Front left arm of a folding drone, holding motor, gears and rotor. Datum in mm: x outward along the arm from the rotor axis, z from the ground.
- Hinge at x −54: post 6.8 diameter, key 40° wide to radius 4.7, its middle at 46° from the open arm's x. Swing 92°. All angles run anticlockwise, seen from above. Space there: z 27.2 to 39.2, less a collar of 8.6 diameter round the post up to z 30.95, on which the arm rests.
- Detent spring beside the hinge, at 182° from the open arm's x: nose radius 1.75, reaching to 5.8 from the hinge axis; it can slide 0.4 sideways.
- Upper rotor bearing: 7 × 3, z 37.6 to 40.6. A 5.3 hub nose enters from above.
- Crown gear on the rotor axis: 18.5 diameter, toothed rim at z 34.4 to 36.2.
- Motor: 8.5 diameter, x −11.2 to −31.2, axis z 33.25; it needs cooling air. Its leads leave at the hinge.
- A cover closes the arm from below, with 1.4 screws at (−9.7, ±5.6) and (−34.75, 0), and helps clamp the motor.
- Guard opening in the outer end: 9.2 wide, z 30.1 to 34.3, with a tongue 3 wide and 1.4 deep from the top.
- Landing: 15 N upward at x 7.9.
- 100,000 a year, dry use.

Everything inside goes in from below, so the arm is an upside-down channel with a round pod at its end, moulded in ABS. One slide forms the guard opening.

The beam is 13 mm wide and 11.5 mm high. Landing moment grows toward the hinge, to 15 N × 61.9 mm = 0.93 N m, so the sides thicken from 1 to 1.5 mm that way. Four slots in the roof let air to the motor.

The motor's cradles are bored 0.06 mm under its can, so the cover's screws clamp it without glue. The bearing sits in a tower of 9.2 mm outside diameter, over a 6.96 mm seat.

The hinge bore leaves 0.2 mm on the post, and its relief spans 92° + 40° for the key. The two detent grooves lie 5.5° beyond the stops: the spring uses up 3.5° by sliding 0.4 mm, and the other 2° keeps the arm pulled onto its stop. A notch under the ring lets the leads out close to the hinge axis.

The model, in CadQuery:

```python
"""Front left arm."""

import math
import cadquery as cq

WALL = 1.0
DRAFT = 1.0  # walls
BOSS_DRAFT = 0.6  # bosses, ribs and cores
ARM_PILOT = 1.1
ARM_BOSS_D = 3.0
PILOT_GRIP = 3
SWEEP = 12  # the open arms lean this far fore and aft
FRONT_ARM = 54  # hinge to rotor
FRONT_FOLD = 92
FRONT_SEAT = FRONT_FOLD - SWEEP - 90  # the front spring lies along the folded arm
ARM_W, ARM_Z, ARM_TOP = 13, 27.5, 39
POD_D, POD_Z = 22, 26.2
BLOCK, BLOCK_SEAM = [(0, 7.4), (-12.8, 7.4), (-14, 6.2)], (-10, 0.35)  # place and depth of the groove between block and pod
ROOT_WALL = 1.5  # the beam's sides thicken toward the hinge
SLOTS, SLOT_FIRST, SLOT_PITCH, SLOT = 4, 19, 6.3, (2.8, 8.6)
SOCKET_W, SOCKET_Z, SOCKET_TONGUE = 9.2, (30.1, 34.3), (3, 1.4)  # for a propeller guard
POST_D, HINGE_PLAY, RING_Z, RING_L = 6.8, 0.2, 31, 6  # hinge post, and the ring in the arm's root
KEY_R, KEY_ANGLE = 4.7, 40  # the post's key stops the arm, open and folded
GROOVE_R, GROOVE_DEPTH, GROOVE_BIAS = 1.9, 0.7, 2  # detent, about 0.09 N m; the bias draws the arm onto its stops
SPRING_END_PLAY = 0.4
GROOVE_LEAD = GROOVE_BIAS + round(math.degrees(SPRING_END_PLAY / (ARM_W / 2)), 1)  # the spring first slides to its end stop
GROOVES = [180 + FRONT_SEAT + SWEEP - a for a in (-GROOVE_LEAD, FRONT_FOLD + GROOVE_LEAD)]
NOTCH = (73, 222)  # bounds the notch under the ring, which clears the wires as the arm folds
POD_SCREW, BEAM_SCREW = (-9.7, 5.6), -(SLOT_FIRST + 2.5 * SLOT_PITCH)
CRADLES = (-15.8, -(SLOT_FIRST + 1.5 * SLOT_PITCH))
MOTOR_D = 8.5
MOTOR_L = 20
MOTOR_SQUEEZE = 0.06  # the cradles of arm and cover are this much under the can, and the cover's screws draw them shut
MOTOR_X, MOTOR_Z = -11.2, 33.25  # the motor lies in the arm: the pod is too low to stand it up
BEARING = (3, 7, 3)  # 683
TOP_BEARING_Z = 37.6
TOWER_D, TOWER_Z = 9.2, 41.6
HUB_NOSE = (5.3, 4.4)
LEAN = math.tan(math.radians(DRAFT))
LEAD_IN = 0.3 * math.tan(math.radians(35))
SIDES = (1, -1)


def polar(r, angle):
    return r * math.cos(math.radians(angle)), r * math.sin(math.radians(angle))


def rect(x0, x1, y0, y1):
    return [(x0, y0), (x1, y0), (x1, y1), (x0, y1)]


def shifted(points, inset):
    """The corners of a polygon whose sides are moved inward."""
    corners = [cq.Vector(*p) for p in points]
    way = math.copysign(1, sum(a.cross(b).z for a, b in zip(corners, corners[1:] + corners[:1])))
    out = []
    for k, corner in enumerate(corners):
        a = (corner - corners[k - 1]).normalized()
        b = (corners[(k + 1) % len(corners)] - corner).normalized()
        at = corner + cq.Vector(0, 0, way).cross(a + b) * (inset / (1 + a.dot(b)))
        out.append((at.x, at.y))
    return out


def loft(first, z0, last, z1):
    return (
        cq.Workplane("XY", origin=(0, 0, z0))
        .polyline(first).close()
        .workplane(offset=z1 - z0)
        .polyline(last).close()
        .loft(ruled=True)
    )


def prism(points, z0, z1, draft=DRAFT, inset=0):
    """The outline at z0, drawn to z1 and leaning in by the draft."""
    lean = abs(z1 - z0) * math.tan(math.radians(draft))
    return loft(shifted(points, inset), z0, shifted(points, inset + lean), z1)


def post(at, root, tip, d, draft=BOSS_DRAFT):
    """A boss or a core pin along z, d across at its tip."""
    high = abs(tip - root)
    wide = d / 2 + high * math.tan(math.radians(draft))
    low_r, high_r = (wide, d / 2) if root < tip else (d / 2, wide)
    return cq.Solid.makeCone(low_r, high_r, high, cq.Vector(*at, min(root, tip)), cq.Vector(0, 0, 1))


def turned(at, profile):
    """A profile (r, z), turned about a vertical axis."""
    return cq.Workplane("XZ", origin=(*at, 0)).polyline(profile).close().revolve(360, (0, 0), (0, 1))


def pilot(at, mouth, end, d):
    """A hole along z with a lead-in at its mouth; it is straight where it grips, and drafted beyond."""
    r, straight = d / 2, mouth + PILOT_GRIP
    end_r = r - (end - straight) * math.tan(math.radians(BOSS_DRAFT))
    return turned(at, [(0, mouth), (r + LEAD_IN, mouth), (r, mouth + 0.3), (r, straight), (end_r, end), (0, end)])


def sector(start, end):
    return [(0, 0), *(polar(9, start + (end - start) * k / 3) for k in range(4))]


def round_bar(half, z0, z1):
    """The beam with its round end at the hinge, half its width at z0."""
    tip = half - (z1 - z0) * LEAN
    return (
        cq.Workplane("XY", origin=(0, 0, z0))
        .moveTo(-6, half).lineTo(-FRONT_ARM, half)
        .threePointArc((-FRONT_ARM - half, 0), (-FRONT_ARM, -half))
        .lineTo(-6, -half).close()
        .workplane(offset=z1 - z0)
        .moveTo(-6, tip).lineTo(-FRONT_ARM, tip)
        .threePointArc((-FRONT_ARM - tip, 0), (-FRONT_ARM, -tip))
        .lineTo(-6, -tip).close()
        .loft(ruled=True)
    )


def arm_body():
    pod_block = BLOCK + [(x, -y) for x, y in BLOCK[::-1]]
    return (
        round_bar(ARM_W / 2, ARM_Z, ARM_TOP)
        .union(post((0, 0), POD_Z, ARM_TOP, POD_D - 2 * (ARM_TOP - POD_Z) * LEAN, DRAFT))
        .union(prism(pod_block, POD_Z, ARM_TOP))
    )


def arm_room():
    top = ARM_TOP - WALL
    hinge_ring = prism(rect(-FRONT_ARM - ARM_W, RING_L - FRONT_ARM, -ARM_W, ARM_W), ARM_TOP, RING_Z)
    return (
        round_bar(ARM_W / 2 - WALL + 0.02, POD_Z, top)
        .cut(hinge_ring)
        .union(post((0, 0), POD_Z, top, POD_D - 2 * WALL - 2 * (top - POD_Z) * LEAN, DRAFT))
    )


def hinge_bore():
    """The hinge post with play, and the sweep of its key."""
    flanks = prism(sector(-(FRONT_FOLD + KEY_ANGLE) / 2, (FRONT_FOLD + KEY_ANGLE) / 2), ARM_TOP, RING_Z, -BOSS_DRAFT, -0.02)
    return (
        cq.Workplane(obj=post((0, 0), RING_Z, ARM_TOP, 2 * KEY_R + HINGE_PLAY))
        .intersect(flanks)
        .union(post((0, 0), RING_Z, ARM_TOP, POST_D + HINGE_PLAY))
        .translate((-FRONT_ARM, 0, 0))
    )


def guard_socket():
    (low, high), half, (wide, deep) = SOCKET_Z, SOCKET_W / 2, SOCKET_TONGUE
    return (
        cq.Workplane("YZ", origin=(8, 0, 0))
        .polyline([
            (-half, low), (half, low), (half, high), (wide / 2 + 0.4, high),
            (wide / 2, high - deep), (-wide / 2, high - deep), (-wide / 2 - 0.4, high), (-half, high),
        ])
        .close()
        .extrude(5)
    )


roof = ARM_TOP - WALL
arm = arm_body().faces(">Z").edges().chamfer(0.35).cut(arm_room())

ring = RING_L - FRONT_ARM
for s in SIDES:
    side = [
        (BLOCK[-1][0], s * (ARM_W / 2 - WALL + 0.05)),
        (ring - 0.3, s * (ARM_W / 2 - ROOT_WALL)),
        (ring - 2.5, s * (ARM_W / 2 - WALL + 0.05)),
        (ring - 2.5, s * 5.9),
        (BLOCK[-1][0], s * 5.9),
    ]
    arm = arm.union(prism(side, ARM_Z, roof + 0.3, -BOSS_DRAFT))
    (x, deep), face = BLOCK_SEAM, BLOCK[0][1]
    low, high = [
        [(x + u, s * (face - (z - POD_Z) * LEAN + v)) for u, v in ((0, -deep), (2 * deep, deep), (-2 * deep, deep))]
        for z in (POD_Z, ARM_TOP)
    ]
    arm = arm.cut(loft(low, POD_Z, high, ARM_TOP))

# Bearing tower
tower = (
    cq.Workplane("XY", origin=(0, 0, TOP_BEARING_Z))
    .circle(TOWER_D / 2)
    .extrude(TOWER_Z - TOP_BEARING_Z)
    .faces(">Z").edges().chamfer(0.3)
)
seat_r, nose_r, seat_end = (BEARING[1] - 0.04) / 2, (HUB_NOSE[0] + 0.5) / 2, TOP_BEARING_Z + BEARING[2]
bearing_seat = turned((0, 0), [
    (0, TOP_BEARING_Z), (seat_r + LEAD_IN, TOP_BEARING_Z), (seat_r, TOP_BEARING_Z + 0.3),
    (seat_r, seat_end), (nose_r, seat_end), (nose_r, TOWER_Z), (0, TOWER_Z),
])
arm = arm.union(tower).cut(bearing_seat)

# Motor cradles and screw bosses
for x in CRADLES:
    arm = arm.union(prism(rect(x - 0.5, x + 0.5, -5.8, 5.8), roof + 0.3, MOTOR_Z + 0.2, BOSS_DRAFT))
motor_room = (
    cq.Workplane("YZ", origin=(MOTOR_X + 0.05, 0, MOTOR_Z))
    .circle((MOTOR_D - MOTOR_SQUEEZE) / 2)
    .extrude(-(MOTOR_L + 0.3))
)
arm = arm.cut(motor_room)
pod_screws = [(POD_SCREW[0], s * POD_SCREW[1]) for s in SIDES]
for at, tip in [(at, POD_Z) for at in pod_screws] + [((BEAM_SCREW, 0), ARM_Z + 2.2)]:
    arm = arm.union(post(at, roof + 0.3, tip, ARM_BOSS_D - 0.2)).cut(pilot(at, tip, tip + 6, ARM_PILOT))

# Hinge bore with the key's sweep, detent grooves and the wires' way out
arm = arm.cut(hinge_bore())
for angle in GROOVES:
    x, y = polar(ARM_W / 2 - GROOVE_DEPTH + GROOVE_R, angle)
    arm = arm.cut(post((x - FRONT_ARM, y), ARM_TOP + 1, RING_Z, 2 * GROOVE_R + 2 * (RING_Z - ARM_Z) * LEAN, DRAFT))
arm = arm.cut(prism(sector(*NOTCH), POD_Z, RING_Z, 2).translate((-FRONT_ARM, 0, 0)))

slots = (
    cq.Workplane("XY", origin=(0, 0, roof))
    .pushPoints([(-SLOT_FIRST - k * SLOT_PITCH, 0) for k in range(SLOTS)])
    .rect(*SLOT)
    .extrude(WALL)
    .edges("|Z").fillet(0.6)
)
result = arm.cut(slots).cut(guard_socket())
```
